- Four of these hold a small equipment deck above the hatch of a drone.
- Datum: the hatch's top face. The deck's underside is 40 mm above it.
- Hatch and deck are both 2 mm thick, with a 3.2 mm hole on the post's axis.
- Under the hatch, in line, stands another post that must be joined to this one through the hole.
- The deck carries 0.5 kg. Allow 3 g in any direction, shared by four posts: 3.7 N each.
- The deck also serves as the handle by which the hatch is lifted out.
- The deck must come off with ordinary tools while the post stays put.
- Outdoor use; 800 a year.

Side load governs. Taken as a cantilever, 3.7 N acting 34 mm above the foot gives 126 Nmm. On a 5 mm round bored for an M3 thread that is about 12 MPa, so 6061-T6 aluminium has ample strength and the post can be slim.

It is turned from 6 mm hexagon bar. The bottom 6 mm keeps its flats, so a spanner can hold the post while the deck screw turns; the rest is turned down to 5 mm.

Both ends have an M3 thread 8 mm deep. The lower one takes a stud through the hatch into the post below, which clamps the hatch between the two. The upper one takes the deck screw. Anodising protects the post outdoors.

CAD program (OpenSCAD, mm):

```openscad
// Deck post.

$fn = 96;

M3 = 3;
M3_DRILL = 2.5;
TAP_RUNOUT = 2;  // drilled past each blind thread
DECK_POST_L = 40;
DECK_POST_D = 5;
DECK_POST_HEX = 6;
DECK_POST_FOOT = 6;
POST_THREAD = 8;
eps = 0.01;

// Flat-ended hole that runs down from z = 0.
module drill(d, depth) {
    translate([0, 0, -depth])
        cylinder(d = d, h = depth + eps);
}

// Blind thread, with the core hole drilled on past it.
module tapped(depth, d = M3, core = M3_DRILL) {
    drill(d, depth);
    drill(core, depth + TAP_RUNOUT);
}

module both_ends(length) {
    translate([0, 0, length]) children();
    mirror([0, 0, 1]) children();
}

difference() {
    union() {
        cylinder(r = DECK_POST_HEX / 2 / cos(30), h = DECK_POST_FOOT, $fn = 6);
        cylinder(d = DECK_POST_D, h = DECK_POST_L);
    }
    both_ends(DECK_POST_L) tapped(POST_THREAD);
}
```
